The power switch of a machine sits low in the front of its console, where a knee or a stool could knock it. This part sets it back out of the way.

- The console's front is 1.5 mm sheet with an opening 45 mm wide and 43 mm high, open at its lower edge. The part sits behind that sheet. The console's bottom sheet has a notch for it, 48 mm wide and 14 mm deep from the back of the front sheet.
- Switch: a snap-in rocker for a cut-out of 27.6 x 22 mm in a 1.5 mm panel. Its centre is 23 mm above the opening's lower edge, on the centre line.
- Its bezel is 31 x 26 mm, and the rocker stands 8 mm ahead of its panel. It must lie at least 5 mm behind the console's front face.
- It switches the 220 V feed of the 24 V supply only. The computer, the monitor and the feed to the contactors stay live when it is off, so it doesn't isolate the machine for work inside.
- Dirt must not collect under the switch.
- 200 a year, indoors.

The rocker's barbs fix the sheet: 1.5 mm, or it won't snap in. DC01 of that thickness is laser-cut and bent into a shallow box with a back and three flanges.

The flanges are 14 mm deep, measured to the outside of the back. With the console's own 1.5 mm in front, the switch panel lies 14 mm behind the front face, and a rocker 8 mm high ends 6 mm inside it. The box is 45 mm wide inside, which leaves 7 mm on each side of the bezel.

Outside it is 45 + 2 x 1.5 = 48 mm wide and 14 mm deep, exactly the size of the notch in the bottom sheet. A bent box can easily come out 0.3 mm over, and then it won't drop in. The notch must be cut 49 mm wide and 14.5 mm deep; the niche is welded to the front sheet, so the gap does no harm.

There is no fourth flange. Open below, the niche lets dust and drips fall out, and the blank stays simple. At the two upper corners the flanges stop short of each other, so that they fold freely without a notch to tear; the powder coat goes on after the niche is welded in.

The model, in CadQuery:

```python
"""Switch niche."""

import cadquery as cq

SHEET = 1.5
RELIEF = 0.5
CONSOLE_Z = 695
ROCKER_Z = 718
ROCKER_CUT = (27.6, 22)
NICHE_W, NICHE_H, NICHE_DEEP = 45, 43, 14


def block(x, y, z):
    """A box centred on x = 0 that rises from y = 0 and z = 0."""
    return cq.Workplane("XY").box(x, y, z, centered=(True, False, False))


def make_switch_niche():
    """Three flanges and a back, which the rocker snaps into.

    y = 0 is the back of the console's front sheet, 1.5 mm behind its front face; z = 0 is the opening's lower edge.
    """
    half, top = NICHE_W / 2 + SHEET, NICHE_H + SHEET
    corner = 2 * SHEET + RELIEF

    # back and side flanges
    bend = "|Z and >Y"
    inside = block(NICHE_W, NICHE_DEEP - SHEET, top - corner).edges(bend).fillet(SHEET)
    sides = block(2 * half, NICHE_DEEP, top - corner).edges(bend).fillet(2 * SHEET).cut(inside)

    # back and top flange
    bend = "|X and >Y and >Z"
    width = 2 * (half - corner)
    inside = block(width, NICHE_DEEP - SHEET, NICHE_H).edges(bend).fillet(SHEET)
    upper = block(width, NICHE_DEEP, top).edges(bend).fillet(2 * SHEET).cut(inside)

    rocker = (
        cq.Workplane("XZ")
        .center(0, ROCKER_Z - CONSOLE_Z)
        .rect(*ROCKER_CUT)
        .extrude(-NICHE_DEEP)
    )
    return sides.union(upper).cut(rocker)


result = make_switch_niche()
```
